A radio receiver of 0.85 g has to stay on top of a quadcopter's flight controller without screws, through knocks of 30 g; the job calls for 300 pieces a year. Take the flight controller's centre and top face as datum.

The receiver board is 12 × 13 mm, centred at (-2, -7.5) mm. With its socket and plug, which are in the 0.85 g, the centre of mass is near (-3, -8). A chip hangs 0.8 mm below it, from x = -7.5 to -3.5 and y = -5.5 to -1.5. Two wires, 0.9 mm thick, are soldered to the flight controller at y = -8.7. Eight soldered pins, 1 mm apart along x = 0 from y = -9.2 to -2.2, end 0.1 mm above its top face. The camera holder passes 0.9 mm above the receiver, with its stiff middle, 4.6 mm wide, over x = 0, and may come down on it in a hard landing.

The receiver is so light that adhesive is enough: 0.85 g at 30 g pulls with 0.25 N on a pad of 43 mm². Spread evenly, that would be 0.006 N/mm². But the centre of mass lies beyond the pad's front edge, 3.4 mm across and 3.7 mm forward of its middle, so the pull also peels, and the worst corner bears about 0.04 N/mm². Double-sided foam tape holds a few tenths of a N/mm² in a short pull. Double-sided foam also gives way when the camera holder comes down, which a hard glue joint would not.

It is 1.5 mm thick, so the hanging chip keeps 0.7 mm above the flight controller. The pad measures 6.8 × 6.4 mm and sits at (0.4, -4.3). There it clears the chip by 0.5 mm and the soldered wires by about 0.7 mm, stays inside the receiver's edge, and lies right under the holder's stiff middle, so a push from above goes into foam and does not bend the board. Six of the pin ends lie under the pad, and the foam takes up their 0.1 mm. How far it gives in a hard landing is still to be tested.

The piece is cut from sheet, with corners of 0.5 mm radius.

The model, in FreeCAD:

```python
"""Foam tape, drawn about its own centre; z = 0 is its underside, on the flight controller's top face."""

import FreeCAD as App
import Part
from FreeCAD import Vector

tape_w = 6.8
tape_l = 6.4
tape_t = 1.5

tape = Part.makeBox(tape_w, tape_l, tape_t, Vector(-tape_w / 2, -tape_l / 2, 0))
corners = [e for e in tape.Edges if abs(e.CenterOfMass.z - tape_t / 2) < 1e-6]
tape = tape.makeFillet(0.5, corners)

result = tape
Part.show(result)
```
